- Gives a rotary seal a surface to run on, where a track's drive shaft leaves its housing.
- Datum: the outer face of the shaft's 6003 ball bearing. The wheel's hub starts 10 mm outside it.
- The shaft is 16.98 mm in diameter here. Its bearing journal, 17.01 mm, tapers down to that over the first 0.5 mm.
- The housing's 35 mm bore ends 8 mm outside the datum. A seal 7 mm wide goes into it from the wheel's side, after this part is on; its inside diameter is yours to choose.
- The bearing's inner ring is 22.8 mm across at its face.
- The wheel's end screw clamps hub, this part and the inner ring together.
- It turns at 178 rpm, in water and grit.
- 400 a year.

The sleeve has two jobs: a smooth track for the seal's lip, and a spacer that passes the clamping force to the bearing. I turn it from 303 stainless, which won't rust under the lip, with the bore and the seal's land in one chucking so that they run true.

A land of bare, turned steel is not good enough for the lip: 303 stays under 30 HRC, where grit calls for about 55, and turning leaves a fine spiral that can carry water past the seal. So I turn the land to 21.9 mm, have it hard-chromed, which gives it over 60 HRC, and have it plunge-ground on a mandrel to 22 mm and Ra 0.2 to 0.8 µm, which leaves 0.05 mm of chrome. The bore and both end faces stay bare, so that the chrome changes neither the fit nor the length.

It is 10 mm long, to fill the space between bearing and hub. The outside is 22 mm. That suits a standard 22 x 35 x 7 seal, and stays within the inner ring's 22.8 mm, so the sleeve can't rub on the outer ring.

The bore is 17 mm, a slip fit with room for adhesive, which also stops water creeping along the shaft. A 0.3 mm chamfer at the bearing's end clears the taper of the journal. The wheel's end has a 1 mm chamfer outside, so the seal's lip slides on without being cut.

CAD program (CadQuery, mm):

```python
"""Seal sleeve. The wheel's end screw clamps it, and the bearing behind it, against the shaft's shoulder.

Z runs outward along the shaft from the gearmotor's face; the bearing's outer face, the datum, lies at z = 56.
"""

import cadquery as cq

B6003 = (17, 35, 10)
TUB_Y = 200
WALL = 6
WALL_IN = TUB_Y - WALL
TRACK_Y = 264
DRUM_L = 62
FLANGE_T = 3
DRUM_IN = TRACK_Y - DRUM_L / 2
WHEEL_IN = DRUM_IN - FLANGE_T
HOUSING_BODY = 30
DRIVE_BEARINGS = (7, 46)
SLEEVE_D = 22  # the finished land: turned to 21.9, hard-chromed and plunge-ground; bore and end faces stay bare
DRIVE_Y = WALL_IN - HOUSING_BODY

OUTER_END = DRIVE_BEARINGS[1] + B6003[2]
SLEEVE_END = WHEEL_IN - DRIVE_Y

sleeve = (
    cq.Workplane("XY")
    .workplane(offset=OUTER_END)
    .circle(SLEEVE_D / 2)
    .circle(B6003[0] / 2)
    .extrude(SLEEVE_END - OUTER_END)
    .faces("<Z")
    .edges(cq.selectors.RadiusNthSelector(0))
    .chamfer(0.3)
    .faces(">Z")
    .edges(cq.selectors.RadiusNthSelector(-1))
    .chamfer(1)
)

result = sleeve
```
